The foot of a palletising robot is anchored to an indoor concrete floor by M20 bolts and bears 20 kN m of tilting and 7.8 kN m of twist; 200 are needed a year. From the floor and the robot's vertical axis, x to the rear, a 330 mm reducer sits 215 mm up, with a 200 mm spigot, twelve M16 threads on a 270 mm circle and a 10 mm dowel at x = 117.5, and two 40 mm cable bundles reach its middle from a 350 × 170 mm connector plate at x = 425, centred 100 mm up. A stop lever, 50 × 25 mm, turns on a 20 mm shoulder screw at x = 390 on the 215 mm level, leans 28° each way and brings 135 kN in a crash; two lifting pockets rest 41 mm up, with M16 screws at x = ±150, y = ±322; the turret turns at 306 mm, and the dog that strikes the lever, 50 mm thick in a 60 mm sleeve, hangs from it down to 216 mm and sweeps round at a radius of 262 mm. The reducer's threads start 15° off the x axis, and its old grease leaves at x = -126. The connector plate takes M6 screws at y = ±166 and -3, 23 and 177 mm up; M8 screws at x = 250, y = -70 and 10 hold the bundles' clamps under the tunnel's roof; an M6 earth screw sits at x = 380, y = 225, and a 6 mm gauge pin comes down through the turret at x = 299, y = -106.

The base joins a round seat, a cable tunnel and two stop lugs. One sand casting in iron gives all three without welds, and 200 a year carry its pattern.

A neck with walls of about 24 to 26 mm narrows from 508 mm at the foot to 400 mm under the reducer. The deck is 33 mm thick where the twelve screws enter from below, and it is open in the middle for the cables. They come in through a 310 × 130 mm window behind the connector plate.

Eight anchors stand at y = ±280. Tilting sideways about the foot's edge, four of them share 20 kN m at 605 mm: 8.3 kN each. The foot is 33 mm thick there.

The lugs grow out of the tunnel's roof, and each face is milled to the flank of the leaning lever, so the crash load meets a flat. Four pads carry the lifting pockets clear of the foot. The sole, the deck and the seats of anchors, lever and pockets are milled; the connector plate's face stays as cast.

The model, in CadQuery:

```python
"""Base."""

import math
import cadquery as cq

DRAFT, STOCK, OVER = 1.5, 4, 10  # degrees; machining stock; how far above a face its cut begins
LEAD_IN, EDGE = 1, 0.5  # chamfers of bored seats, and of turned and milled edges
CLEAR = {8: 9, 16: 17.5, 20: 22}
M6 = (6, 1)  # thread, pitch
GAUGE = (6, 8)  # a reamed hole on each side of each axis; the two pins of its gauge enter both only at the axis's zero
OUTLET_PLUG = (8, 1, 8)  # DIN 906: thread, pitch, length


def evenly(count, start=0):
    return tuple(start + 360 * k / count for k in range(count))


CARRIER_SPIGOT, CARRIER_BOLTS, CRANK_CIRCLE = 200, (evenly(12, 15), 16, 270), 252
CARRIER_DOWEL = (10, 14)  # diameter, and how deep it is pressed
SPIGOT = 5  # height of a carrier's spigot
BASE_FRONT, BASE_BACK, BASE_WIDTH, FOOT = 375, 425, 650, 35
BASE_TOP, DECK = 215, 33
BASE_NECK = [(0, 10), (254, 10), (218, 110, 150), (200, BASE_TOP + STOCK, 3), (0, BASE_TOP + STOCK)]
BASE_ROOM = [(0, -40), (232, -40), (228, 10, 60), (194, 105, 150), (180, BASE_TOP - DECK - 3, 15), (0, BASE_TOP - DECK - 3)]
TUNNEL_WIDTH, TUNNEL_TOP, WINDOW = 360, 192, (310, 130)
ANCHORS = [(x, y) for x in (-320, -220, 220, 320) for y in (-280, 280)]
BASE_DOWELS, DECK_DOWELS = [(x, y) for x in (-270, 270) for y in (-240, 240)], (evenly(6, 30), 290)
PANEL_UP = 100
EARTH_SCREW_AT = (380, 225)
PANEL_SCREWS = [(x, y) for x in (-166, -3, 166) for y in (-77, 77)]
BUNDLE_CLAMPS = [(250, -70), (250, 10)]  # under the tunnel's roof
LEVER_AT, LEVER, LEVER_SWING, LEVER_PLAY = 390, (155, 50, 25), 28, 0.5  # its pivot; length between centres, width, thickness
LEVER_SCREW = (20, 50, 16, 22)  # ISO 7379: shoulder, its length, thread, its length
LEVER_PAD, LEVER_BOSS = (146, 310), 42
SWING_LUG, SWING_LUG_TOP = [(292, 77, 5), (356, 42, 8), (378, 70, 20), (378, 145, 12), (281, 145, 12)], 243  # in plan, with stock on its face
SWING_GAUGE_AT = (299, -106)  # here one long pin drops through the turret into the base
POCKET_AT = 322
POCKET_SEAT = 41
POCKET_SCREWS = (-150, 150)
POCKET_PAD = (64, 96)


def on_circle(angles, circle):
    return [(circle / 2 * math.cos(math.radians(a)), circle / 2 * math.sin(math.radians(a))) for a in angles]


def outline(corners):
    """A flat face through corners (x, y) or (x, y, radius)."""
    sketch = cq.Sketch().polygon([c[:2] for c in (*corners, corners[0])])
    for x, y, radius in (c for c in corners if len(c) > 2):
        sketch = sketch.reset().vertices(cq.selectors.NearestToPointSelector((x, y, 0))).fillet(radius)
    return sketch.reset()


def rounded(width, height, radius):
    return cq.Sketch().rect(width, height).vertices().fillet(radius).reset()


def revolved(corners):
    """Corners (radius, height) turned about the z axis."""
    return cq.Workplane("XZ").placeSketch(outline(corners)).revolve(360, (0, 0), (0, 1))


def rods(d, spots, start, end):
    """Upright cylinders between two heights."""
    return cq.Workplane(origin=(0, 0, start)).pushPoints(spots).circle(d / 2).extrude(end - start)


def blend(part, feature, radius):
    """Joins a feature to the part and fillets the seam that it leaves."""
    old = cq.Compound.makeCompound(part.edges().vals() + feature.edges().vals())
    joined = part.union(feature)
    seam = [
        edge for edge in joined.edges().vals()
        if cq.Vertex.makeVertex(*edge.positionAt(0.5).toTuple()).distance(old) > 0.01
    ]
    return joined.newObject(seam).fillet(radius)


def bored(spots, point, *steps):
    """Holes at a workplane's points: steps (diameter, depth) from the deepest up, over the cone of a drill."""
    d, depth = steps[0]
    corners = [(0, -depth - d / 2 * math.tan(math.radians(90 - point / 2)))]
    for (d, depth), (_, top) in zip(steps, [*steps[1:], (0, -OVER)]):
        corners += [(d / 2, -depth), (d / 2, -top)]
    hole = revolved([*corners, (0, OVER)]).val()
    return spots.eachpoint(lambda place: hole.moved(place), True)


def tapped(spots, d, pitch, depth):
    return bored(spots, 140, (d - pitch, depth + 3 * pitch), (d, depth))


def reamed(spots, d, depth):
    return bored(spots, 118, (d - 0.2, depth + 2), (d, depth))


PAD_TOP = BASE_TOP - STOCK
POCKET_SPOTS = [(x, side * POCKET_AT) for side in (-1, 1) for x in POCKET_SCREWS]
POCKET_PADS = [(x, y - math.copysign(16, y)) for x, y in POCKET_SPOTS]
LEVER_SOCKET = LEVER_SCREW[1] - LEVER[2] - LEVER_PLAY

# the casting's skin
foot = (
    cq.Workplane(origin=((BASE_BACK - 15 - BASE_FRONT) / 2, 0, -STOCK))
    .placeSketch(rounded(BASE_FRONT + BASE_BACK - 15, BASE_WIDTH, 45))
    .extrude(FOOT + STOCK, taper=2)
    .faces(">Z").edges().fillet(6)
)
house = (
    cq.Workplane(origin=(BASE_BACK - 160, 0, -STOCK))
    .rect(500, TUNNEL_WIDTH + 10)
    .extrude(TUNNEL_TOP + STOCK, taper=DRAFT)
    .edges("|X and >Z").fillet(10)
    .cut(cq.Workplane("YZ", origin=(BASE_BACK, 0, PANEL_UP)).rect(500, 500).extrude(100))
)
lever_pad = (
    cq.Workplane(origin=(BASE_BACK - 8 - LEVER_PAD[0] / 2, 0, PAD_TOP + TUNNEL_TOP - BASE_TOP))
    .placeSketch(rounded(*LEVER_PAD, 12))
    .extrude(BASE_TOP - TUNNEL_TOP, taper=2)
)
lugs = (
    cq.Workplane(origin=(0, 0, PAD_TOP - 1))
    .placeSketch(outline(SWING_LUG))
    .extrude(SWING_LUG_TOP + 1 - PAD_TOP, taper=2)
    .mirror("XZ", union=True)
)
lever_boss = cq.Workplane(origin=(LEVER_AT, 0, PAD_TOP)).circle(LEVER_BOSS / 2).extrude(2 * STOCK, taper=10)
pocket_pads = (
    cq.Workplane(origin=(0, 0, -STOCK))
    .pushPoints(POCKET_PADS)
    .placeSketch(rounded(*POCKET_PAD, 14))
    .extrude(POCKET_SEAT + STOCK, taper=2)
)
base = blend(foot.union(house), revolved(BASE_NECK), 8)
base = blend(base, lever_pad, 5)
base = blend(base, lugs, 4)
base = base.union(lever_boss).union(pocket_pads)

# the room inside, and its window
base = (
    base.cut(revolved(BASE_ROOM))
    .cut(cq.Workplane("YZ", origin=(0, 0, PANEL_UP)).placeSketch(rounded(*WINDOW, 20)).extrude(BASE_BACK + 30))
    .cut(rods(CARRIER_SPIGOT - 2 * STOCK, [(0, 0)], 100, BASE_TOP + 20))
)

# each lug's face is milled to the flank of the lever that lies against it
flank = (
    cq.Workplane(origin=(LEVER_AT - 0.6 * LEVER[0], 0, BASE_TOP))
    .placeSketch(rounded(0.8 * LEVER[0], LEVER[1], 1))
    .extrude(SWING_LUG_TOP - BASE_TOP + OVER)
)
for side in (1, -1):
    base = base.cut(flank.rotate((LEVER_AT, 0, 0), (LEVER_AT, 0, 1), side * LEVER_SWING))

# tooling holes
base = base.cut(rods(8, BASE_DOWELS, -6, FOOT + OVER))
base = base.cut(rods(8, on_circle(*DECK_DOWELS), BASE_TOP + STOCK - DECK - 10, BASE_TOP + STOCK + OVER))

# the sole and the deck, with the reducer's seat
carrier_spots = on_circle(CARRIER_BOLTS[0], CARRIER_BOLTS[2])
seat, seat_floor = CARRIER_SPIGOT / 2, BASE_TOP - SPIGOT - 2
base = (
    base.cut(
        cq.Workplane(origin=((BASE_BACK - BASE_FRONT) / 2, 0, -OVER / 2))
        .box(BASE_FRONT + BASE_BACK + 30, BASE_WIDTH + 80, OVER)
    )
    .cut(rods(28, carrier_spots, BASE_TOP - DECK - OVER, BASE_TOP - DECK))
    .cut(rods(410, [(0, 0)], BASE_TOP, BASE_TOP + OVER))
    .cut(revolved([
        (0, seat_floor), (seat, seat_floor), (seat, BASE_TOP - LEAD_IN),
        (seat + LEAD_IN, BASE_TOP), (seat + LEAD_IN, BASE_TOP + OVER), (0, BASE_TOP + OVER),
    ]))
    .cut(rods(CLEAR[CARRIER_BOLTS[1]], carrier_spots, BASE_TOP - DECK - 4, BASE_TOP + OVER))
    .cut(reamed(
        cq.Workplane(origin=((CARRIER_SPIGOT + CARRIER_BOLTS[2]) / 4, 0, BASE_TOP)),
        CARRIER_DOWEL[0], CARRIER_DOWEL[1] + 1,
    ))
)

# the lever's seat, socket and thread
pivot, socket_floor = [(LEVER_AT, 0)], BASE_TOP - LEVER_SOCKET
base = (
    base.cut(rods(LEVER_BOSS + 8, pivot, BASE_TOP, BASE_TOP + OVER))
    .cut(rods(LEVER_SCREW[0], pivot, socket_floor, BASE_TOP + OVER))
    .cut(rods(LEVER_SCREW[2], pivot, socket_floor - 31, socket_floor + OVER))
)

# bundle clamps, anchors, earth and pockets
base = (
    base.cut(rods(20, BUNDLE_CLAMPS, TUNNEL_TOP - 2, TUNNEL_TOP - 2 + OVER))
    .cut(rods(CLEAR[8], BUNDLE_CLAMPS, TUNNEL_TOP - 30, TUNNEL_TOP - 2 + OVER))
    .cut(rods(42, [*ANCHORS, EARTH_SCREW_AT], FOOT - 2, FOOT - 2 + OVER))  # the earth's face is masked, and stays bare
    .cut(rods(CLEAR[20], ANCHORS, -2, FOOT - 2 + OVER))
    .cut(tapped(cq.Workplane(origin=(*EARTH_SCREW_AT, FOOT - 2)), *M6, 18))
    .cut(rods(16, POCKET_SPOTS, -5, POCKET_SEAT + OVER))
)

# the panel's screws and the gauge's hole
base = base.cut(tapped(cq.Workplane("YZ", origin=(BASE_BACK, 0, PANEL_UP)).pushPoints(PANEL_SCREWS), *M6, 14))
base = base.cut(reamed(cq.Workplane(origin=(*SWING_GAUGE_AT, SWING_LUG_TOP)), *GAUGE))

# an outlet behind the reducer: from one of its cranks into the deck, and out through the rim
rim, under = 203, 17
plug, pitch, length = OUTLET_PLUG
port = cq.Workplane(cq.Plane(origin=(-rim, 0, BASE_TOP - under), xDir=(0, 1, 0), normal=(-1, 0, 0)))
base = (
    base.cut(tapped(port, plug, pitch, length + 4))
    .cut(bored(port, 118, (plug - 2, rim - CRANK_CIRCLE / 2 + 1)))
    .cut(bored(cq.Workplane(origin=(-CRANK_CIRCLE / 2, 0, BASE_TOP)), 118, (plug - 2, under + 1)))
)

# the sole's rim
base = base.newObject(base.faces("<Z").val().outerWire().Edges()).chamfer(EDGE)

result = base
```
